Two rectifiers in a fan-cooled power supply lose 7 W each and need a heat sink on the circuit board.

- Packages: fully insulated, 15.5 wide, side by side at 17 mm centres, each held by an M3 screw 20.8 mm above the board. Their backs lie flat on the sink; their leads enter the board 3 mm in front of it.
- Air passes along the row of packages. Allow 33 W/m²K, and at most 45 K between sink and air.
- Room: 36 mm along the air, 32 high, 22 deep behind the packages.
- The board takes M3 screws from below, 3 mm behind the mounting face. Measured along the row from its middle, they are at −11 and +5.5.
- 100,000 a year, at low cost.

14 W at 45 K and 33 W/m²K needs 14 / (45 × 33) = 0.0094 m². A plain plate of 36 × 32 mm has about 0.0023 m² on both sides, so fins are needed.

I use a comb extruded in aluminium 6063-T6: a spine 6 mm thick and 29.5 high, with nine fins 1 mm thick and 14 long. The fins run with the air, 2.3 mm apart. The section has about 319 mm of perimeter, so 34 mm of length gives 0.0108 m². Less 0.0007 m² under the packages, that makes a rise of about 42 K.

Extrusion makes every fin in one pass; each sink is then sawn off, drilled and tapped. The two device holes go right through the spine. At 20.8 mm height they lie midway between two fins and run out there. Two holes, 7 mm deep, enter the spine's foot for the board screws, with 1.5 mm of metal on either side.

The part in FreeCAD (millimetres):

```python
"""Output heat sink."""

import FreeCAD as App
import Part
from FreeCAD import Vector

SINK_H, SPINE, FIN_L, FIN_T, FINS, FIN_PITCH, FOOT_TAP = 29.5, 6, 14, 1, 9, 3.3, 7
DEVICE_HOLE_Z = 20.8
OUTPUT_SINK_L = 34
OUTPUT_FEET = (-11, 5.5)
OUTPUT_SEATS = {"D10": (8.5, DEVICE_HOLE_Z), "D11": (-8.5, DEVICE_HOLE_Z)}


def sink_body(length):
    """Extruded comb; the devices lie on x = 0"""
    y = -length / 2
    tip = -SPINE - FIN_L
    r = FIN_T / 2
    first = Vector(0, y, 0)
    last = Vector(0, y, SINK_H)
    edges = [Part.LineSegment(first, last)]
    for k in range(FINS):
        z = SINK_H - FIN_T / 2 - k * FIN_PITCH
        root_top = Vector(-SPINE, y, z + r)
        top = Vector(tip + r, y, z + r)
        bottom = Vector(tip + r, y, z - r)
        root_bottom = Vector(-SPINE, y, z - r)
        edges += [
            Part.LineSegment(last, root_top),
            Part.LineSegment(root_top, top),
            Part.Arc(top, Vector(tip, y, z), bottom),
            Part.LineSegment(bottom, root_bottom),
        ]
        last = root_bottom
    heel = Vector(-SPINE, y, 0)
    edges += [Part.LineSegment(last, heel), Part.LineSegment(heel, first)]
    profile = Part.Face(Part.Wire([e.toShape() for e in edges]))
    return profile.extrude(Vector(0, length, 0))


length = OUTPUT_SINK_L
seats = OUTPUT_SEATS
feet = OUTPUT_FEET

seat_holes = [
    Part.makeCylinder(3 / 2, SPINE, Vector(0, y, z), Vector(-1, 0, 0))
    for y, z in seats.values()
]
foot_holes = [Part.makeCylinder(3 / 2, FOOT_TAP, Vector(-SPINE / 2, y, 0)) for y in feet]

result = sink_body(length).cut(seat_holes + foot_holes).removeSplitter()
Part.show(result)
```
